Carries a toy quadcopter's propeller above its gear. Heights count from the shaft's lower end.
- Turns at up to 5,780 rpm in two oiled bronze bushes of 2 mm bore, at 5 to 7 mm and 20 to 22 mm.
- An acetal gear wheel with a 2.0 mm bore is pressed on from 0.5 to 4.8 mm. It must pass 11 mN m and 0.57 N of lift without slipping.
- The propeller slides on from above. Its bore is 2.0 mm round up to 28.5 mm; above that it is a D whose flat lies 0.64 mm from the axis, and the step rests on the shaft.
- A 1.2 mm screw crosses the propeller and the shaft at 30.5 mm, square to the flat.
- The propeller's top is at 36 mm; the shaft may not stand out of it.
- It must not rust in damp storage.
- 400,000 a year.

Stainless wire suits a plain pin in this quantity: it resists rust and can be cut and formed in a header with little waste. Knurling, drilling and grinding follow.

The shaft is 1.96 mm across, which leaves 0.04 mm of running play in the bushes. It is 35 mm long and ends 1 mm below the propeller's top.

The lowest 4.5 mm is knurled to 2.12 mm, 0.12 mm over the acetal bore, so its teeth hold both torque and lift. As the knurl is larger than the bushes, the shaft goes in from below.

The top 6.5 mm has a flat, 0.6 mm from the axis. Its shoulder at 28.5 mm stops the propeller at the right height, and the flat turns it so that the holes line up. The cross hole is 1.25 mm, a free fit for the screw, which bites in the propeller alone. Chamfered ends ease assembly.

The model, in build123d:

```python
"""Rotor shaft, its lower end at z = 0. SHAFT_Z, CROSS_Z and KEY_Z count from a level 4.5 mm above that end."""

from build123d import *

SHAFT_D, SHAFT_L, SHAFT_Z, KNURL_D, KNURL_L = 1.96, 35, -4.5, 2.12, 4.5
CROSS_Z = 26
CROSS_SCREW_D = 1.2
KEY_Y, KEY_Z = 0.6, 24  # the shaft's flat and its shoulder


def shaft_outline(d):
    """Half section of the shaft, with the knurl at its lower end."""
    return [(0, 0), (KNURL_D / 2 - 0.2, 0), (KNURL_D / 2, 0.2), (KNURL_D / 2, KNURL_L - 0.3), (d / 2, KNURL_L), (d / 2, SHAFT_L - 0.6), (d / 2 - 0.4, SHAFT_L), (0, SHAFT_L)]


# knurled for the wheel; its flat turns the propeller's pilot to the cross hole, and the flat's shoulder sets their height
with BuildPart() as shaft:
    with BuildSketch(Plane.XZ):
        Polygon(*shaft_outline(SHAFT_D), align=None)
    revolve(axis=Axis.Z)
    with Locations((0, KEY_Y, KEY_Z - SHAFT_Z)):
        Box(SHAFT_D, SHAFT_D, SHAFT_L, align=(Align.CENTER, Align.MIN, Align.MIN), mode=Mode.SUBTRACT)
    with Locations((0, 0, CROSS_Z - SHAFT_Z)):
        Cylinder((CROSS_SCREW_D + 0.05) / 2, 2 * SHAFT_D, rotation=(90, 0, 0), mode=Mode.SUBTRACT)

result = shaft.part
```
